To tension a slide's open toothed belt, one of its ends must move up to 8 mm along a groove 21.4 mm wide under the carriage, whose upper corners have 2 mm radii, and then be locked. Depths count from the groove's ceiling and y from the belt's end, with the belt leaving toward +y at up to 370 N. The 15 mm belt lies on a toothed plate, 15.2 mm wide and 30 long, whose body ends 14.5 mm down and whose heel, at y 0 to 3, reaches 2 mm deeper. A 2 mm strip on the belt's back, its top 6.4 mm down, is held by M4 screws at y 8 and 22. A lock screw, M4, comes through the ceiling at y 15. Two M3 × 40 screws at x ±5, 3 mm down, pull toward −y on a fixed anchor, which may reach y 2. The floor below is 17.5 mm down. Yearly number: 1,200.

The belt must drag the block by a solid stop, so the block is an extruded 6063-T6 sleeve with a 2 mm floor, and the plate's heel bears on the floor's end. 370 N on 15.2 × 2 mm makes 12 MPa.

It runs from y 3 to y 27. Starting at 3 leaves room for the heel and stays 1 mm clear of the anchor when the belt is drawn fully together. The width of 21 mm leaves 0.2 mm at each side, so the groove keeps the block straight while it moves.

The M3 screws pass through 3.4 mm holes in the 6 mm roof, and their heads pull on the far face. If the lock screw ever slips, they hold the belt alone: 185 N each on 5 mm² is 37 MPa.

The lock thread sits midway between the two grip threads, with 3 mm of metal to each.

The part in CadQuery (millimetres):

```python
"""Sliding block."""

import cadquery as cq

SIDES = (-1, 1)
CLEARANCE = {3: 3.4, 4: 4.5, 5: 5.5}
MOUTH = 0.3
EDGE_R = 0.5
BELT_PITCH = 5
GRIP_TEETH = 6
GRIP_L = GRIP_TEETH * BELT_PITCH
GRIP_W, GRIP_H, GRIP_R = 16, 8.5, 0.4  # the window through a block; it takes a belt slit to 15.5
BLOCK_W, BLOCK_ROOF, BLOCK_FLOOR, BLOCK_R = 21, 6, 2, 2.5
BLOCK_H = BLOCK_ROOF + GRIP_H + BLOCK_FLOOR
HEEL_L = 3
BLOCK_END = GRIP_L - HEEL_L
GRIP_SCREWS = (8, 22)
LOCK_Y = GRIP_L / 2  # the lock screw, from the belt's end
TENSION_X = 5
TENSION_DROP = 3


def belt_block(start, screw_y):
    """A sleeve round toothed plate, belt and strip. The belt's pull goes through the plate's heel into its floor, and through no grip screw."""
    section = cq.Workplane("XZ", origin=(0, start, 0))
    window = (
        section.center(0, -BLOCK_ROOF - GRIP_H / 2)
        .rect(GRIP_W, GRIP_H)
        .extrude(start - BLOCK_END)
        .edges("|Y")
        .fillet(GRIP_R)
    )
    return (
        cq.Workplane("XZ", origin=(0, start, -BLOCK_H / 2))
        .rect(BLOCK_W, BLOCK_H)
        .extrude(start - BLOCK_END)
        .edges("|Y and <Z")
        .fillet(EDGE_R)
        .edges("|Y and >Z")
        .fillet(BLOCK_R)
        .cut(window)
        .copyWorkplane(cq.Workplane("XY"))
        .pushPoints([(0, y) for y in (screw_y, *GRIP_SCREWS)])
        .cskHole(4, 2 * (2 + MOUTH), 90, depth=BLOCK_ROOF)
    )


result = (
    belt_block(HEEL_L, LOCK_Y)
    .copyWorkplane(cq.Workplane("XZ", origin=(0, HEEL_L, 0)))
    .pushPoints([(s * TENSION_X, -TENSION_DROP) for s in SIDES])
    .hole(CLEARANCE[3], GRIP_L)
)
```
